- Joins a wing hinge to the frame of a towed platform, through a float.
- Datum: the mouth of a level 316 root tube, bored 44.0 mm for a depth of 102 mm. A level M8 cross bolt lies 66 mm inside.
- Outward from the mouth: a clamp ring of 44.5 mm bore at 4 to 20 mm; a plastic float with a 46 mm tunnel at 20 to 204; the hinge's back plate, with a 44.85 mm hole, at 204.3 to 212.2, welded on.
- Worst load: 700 N m at the mouth, from the wing's weight in a 2 g lift.
- The hinge is painted after welding. The pole must still come out of the root tube.
- Sea water; 20 a year.

700 N m at the mouth sets the wall. I start from 316 tube, 44.45 × 4 mm, which passes the float's tunnel with 1.5 mm to spare and welds readily to the hinge.

The inner 101 mm are turned to 43.9 mm, a true seat with 0.1 mm of play in the bore. The turned section at the mouth is the weakest: 700 N m on 4,360 mm³ gives 160 MPa, under the 205 MPa yield of 316. A 3 mm wall would be right at it, with no margin.

The pole goes 100 mm into the root tube, 2 mm short of the bore's end. Its 9 mm bolt hole runs level, on the neutral axis of the wing's weight, so it costs almost no strength.

The outer end stands 3 mm proud of the plate for a fillet weld. Pole and hinge are then powder-coated together with the seat masked, since 80 µm of paint on each side would jam it.

The part in build123d (millimetres):

```python
"""Stub pole. Z runs outward from its inner end, which lies 100 mm inside the root tube's mouth; X points up and Y is level."""

from build123d import *

FLOAT_PITCH = 1000
FLOAT_X = tuple((k + 0.5) * FLOAT_PITCH for k in range(4))
HINGE_X = 710
CLEAR = {3: 3.4, 4: 4.5, 5: 5.5, 6: 6.6, 8: 9}  # screw holes
STUB_PROUD = 3
ROOT_L = 776
ROOT_BOLT_X = 322
FLOAT_BEAM = 204
RIM_LIP = 10
HULL_HALF = FLOAT_BEAM / 2 - RIM_LIP
FLOAT_PLAY = 0.3
POLE_D = 44.45
TONGUE_SHOULDER = 128
FORK_X = FLOAT_X[0] + HULL_HALF + FLOAT_PLAY
BACK_T = 7.94
STUB_WALL, STUB_SEAT_D, STUB_SEAT_L = 4, 43.9, 101
STUB_X = (ROOT_L / 2 - STUB_SEAT_L + 1, FORK_X + BACK_T + STUB_PROUD)
INNER_POLE_X = (HINGE_X + TONGUE_SHOULDER, 1612)
SPLICE_X = (1460, 2450)
SLEEVE_L = 130
SLEEVE_X = FLOAT_X[2] - HULL_HALF - FLOAT_PLAY - SLEEVE_L
TIP_PLUG_T = 3
OUTER_POLE_X = (SLEEVE_X + SLEEVE_L / 2, FLOAT_X[3] + HULL_HALF + FLOAT_PLAY - TIP_PLUG_T)
UP = (Align.CENTER, Align.CENTER, Align.MIN)
Y = Vector(0, 1, 0)
Z = Vector(0, 0, 1)


def outline(*points):
    """The half section of a round piece about Z, from (radius, z) corners; a third number makes that side an arc."""
    with BuildSketch(Plane.XZ) as half:
        with BuildLine():
            for a, b in zip(points, points[1:] + points[:1]):
                RadiusArc(a[:2], b[:2], b[2]) if len(b) > 2 else Line(a[:2], b)
        make_face()
    return half.sketch


def hole(at, along, d, depth, point=False):
    """A hole from a point inward; a blind drilled one ends in the drill's point."""
    with Locations(Plane(at, z_dir=along)):
        Cylinder(d / 2, depth, align=UP, mode=Mode.SUBTRACT)
        if point:
            with Locations((0, 0, depth)):
                Cone(d / 2, 0, 0.3 * d, align=UP, mode=Mode.SUBTRACT)


def cross_holes(heights, along, d, across=80):
    for z in heights:
        hole(Z * z - along * across / 2, along, d, across)


STUB_L, INNER_POLE_L, OUTER_POLE_L, SPLICE_L = (b - a for a, b in (STUB_X, INNER_POLE_X, OUTER_POLE_X, SPLICE_X))

r, seat = POLE_D / 2, STUB_SEAT_D / 2
with BuildPart() as pole:
    revolve(outline((r - STUB_WALL, 0), (seat - 1, 0), (seat, 1), (seat, STUB_SEAT_L), (r, STUB_SEAT_L + 1), (r, STUB_L), (r - STUB_WALL, STUB_L)))
    cross_holes([ROOT_BOLT_X - STUB_X[0]], Y, CLEAR[8])

result = pole.part
```
